We need the bottom rail for each long side of a welded machine bed, 400 a year. Measure along it from its middle.

Five levelling feet stand below, at 0, ±975 and ±1950 mm. Each has a 150 mm square plate welded to the rail's underside, and its M24 stud rises 25 mm past that underside. Five 150 mm square posts stand on top at the same places and are cut to suit your height, up to 150 mm. End plates close the rail, 4240 mm apart face to face. Sheet-metal hooks are welded to the outer side.

The loaded machine weighs 3250 kg on ten feet, so 3.2 kN each. On a bad floor one foot may hang free. The finished frame is stress relieved at 600 °C, so no air may be trapped.

The hard case is a free foot at an end: 3.2 kN then acts 975 mm beyond the next foot, giving 3.12 kN m. At a free foot further in, it acts in the middle of a 1950 mm span and gives half of that.

I use 200 × 100 × 6 mm S235 box tube, laid flat and sawn to 4240 mm. Its section modulus, less the hole for a foot's stud, is about 104 cm³, so the stress is 30 MPa, where S235 yields at 235 MPa, and the free end sags by less than 2 mm, even without help from the frame above. Laid flat, it gives the 150 mm posts and foot plates a seat with 13 mm of flat to spare on each side for the welds, before the tube's 12 mm corner radii begin, and it keeps the bed low. Its flat side takes the hooks.

The underside has five 25 mm holes at the feet. They let the M24 studs rise into the tube, so the feet can be screwed up without a taller plate. They also vent the tube in the furnace once its ends are closed. Nothing else needs machining, because the accurate faces of the bed lie higher up.

CAD program (build123d, mm):

```python
"""Sill."""

from build123d import *

X, Y, Z = Vector(1, 0, 0), Vector(0, 1, 0), Vector(0, 0, 1)
BED_L = 4240
SILL = (200, 100, 6)
FEET_Y = [975 * k for k in range(-2, 3)]


def grid(xs, ys, zs=0):
    xs, ys, zs = (v if isinstance(v, (list, tuple)) else [v] for v in (xs, ys, zs))
    return [(x, y, z) for x in xs for y in ys for z in zs]


def at(point, up=Z, along=None):
    return Plane(point, x_dir=(X if abs(up.X) < 0.9 else Y) if along is None else along, z_dir=up).location


def pins(points, d, length, up=Z, mode=Mode.ADD):
    with Locations(*[at(p, up) for p in points]):
        Cylinder(d / 2, length, align=(Align.CENTER, Align.CENTER, Align.MIN), mode=mode)


def holes(points, d, depth, up=Z):
    """Holes from a face that looks along up; at a thread's own diameter they are tapped through."""
    pins(points, d, depth, -up, Mode.SUBTRACT)


def tube(section, length, plane=Plane.XY):
    w, h, wall = section
    with BuildSketch(plane) as ring:
        RectangleRounded(w, h, 2 * wall)
        RectangleRounded(w - 2 * wall, h - 2 * wall, wall, mode=Mode.SUBTRACT)
    extrude(ring.sketch, length / 2, both=True)


with BuildPart() as sill:
    tube(SILL, BED_L, Plane.XZ)
    holes(grid(0, FEET_Y, -SILL[1] / 2), 25, SILL[2], -Z)  # the feet's studs rise into the tube

result = sill.part
```
